Needed: the screw of a small hand jack, 120 a year. It turns without moving lengthwise and drives a nut along. Datum: the top face of the jack's end cap, up positive.

The cap is 12 mm thick with a 12 mm bore, in which the screw turns. Above it sits a crank hub, 12 mm bore, from 0.8 to 22 mm, with a 4 mm cross hole at 7 mm. Below, an M14 nut, 11 mm high, must travel 118 mm and find a positive stop at both ends. The nut is on a square tube with 21 mm inside, which encloses the screw.

The nut pushes upward with 1 kN, and 3 kN over bumps. The setting must not creep. Someone may lean on the 80 mm crank with 150 N. Little grease, much dirt.

The load pushes up, so a 22 mm collar, 6 mm thick, sits under the cap and takes it there. Play at the hub then doesn't reach the nut.

A standard M14 thread rises 2 mm a turn, an angle of 2.9°, well below the friction angle, so it holds itself. At 1 kN and a friction of 0.15 it asks 2.7 Nm with the collar. The thread is 124 mm long, below a 5 mm relief of 11 mm diameter. That core sees 32 MPa at 3 kN, and 46 MPa in torsion from 150 N on the crank.

The collar is the nut's upper stop. For the lower one the tip is tapped M6 for a screw and washer, which go on once the nut has been run up. The 11.95 mm neck is cross-drilled for the hub's pin. It is turned from C45, threaded and zinc plated.

CAD program (CadQuery, mm):

```python
"""Spindle."""

import cadquery as cq

PITCH = {3: 0.5, 5: 0.8, 6: 1, 8: 1.25, 10: 1.5, 12: 1.75, 14: 2, 20: 1.5, 22: 1.5, 36: 2}
SLIP = 0.05  # running and sliding fits; it comes off the shaft
JACK_CAP = 12
JACK_TRAVEL = (-26, 92)
SPINDLE_D, SPINDLE_NECK, SPINDLE_COLLAR, SPINDLE_RELIEF, JACK_NUT_T, CRANK_PIN = 14, 12, 6, 5, 11, (4, 7)
JACK_NUT_Z = -JACK_CAP - SPINDLE_COLLAR + JACK_TRAVEL[0]
SPINDLE_END = JACK_NUT_Z - JACK_NUT_T - JACK_TRAVEL[1]
SPINDLE_THREAD = -JACK_CAP - SPINDLE_COLLAR - SPINDLE_RELIEF - SPINDLE_END
CRANK_HUB_L = 22


def turned(*points):
    """A body of revolution about z through points (radius, z)."""
    return cq.Workplane("XZ").polyline(points).close().revolve(360, (0, 0), (0, 1))


def end_hole(d, z, way, depth):
    """A tapped centre hole with its drill's run-out and point."""
    core, floor = round(d - PITCH[d] + 0.01, 1), z + way * (depth + 3 * PITCH[d])
    return turned(
        (0, z),
        (d / 2, z),
        (d / 2, z + way * depth),
        (core / 2, z + way * depth),
        (core / 2, floor),
        (0, floor + way * 0.3 * core),
    )


collar, neck, thread = -JACK_CAP - SPINDLE_COLLAR, SPINDLE_NECK - SLIP, SPINDLE_END + SPINDLE_THREAD

spindle = turned(
    (0, SPINDLE_END),
    (SPINDLE_D / 2 - 1, SPINDLE_END),
    (SPINDLE_D / 2, SPINDLE_END + 1),
    (SPINDLE_D / 2, thread),
    (5.5, thread),
    (5.5, collar),
    (10.5, collar),
    (11, collar + 0.5),
    (11, -JACK_CAP - 0.5),
    (10.5, -JACK_CAP),
    (neck / 2, -JACK_CAP),
    (neck / 2, CRANK_HUB_L - 1),
    (neck / 2 - 1, CRANK_HUB_L),
    (0, CRANK_HUB_L),
)
spindle = spindle.cut(end_hole(6, SPINDLE_END, 1, 14))

crank_pin_hole = (
    cq.Workplane("XZ")
    .center(0, CRANK_PIN[1])
    .circle(CRANK_PIN[0] / 2)
    .extrude(SPINDLE_NECK / 2, both=True)
)
spindle = spindle.cut(crank_pin_hole)

result = spindle
```
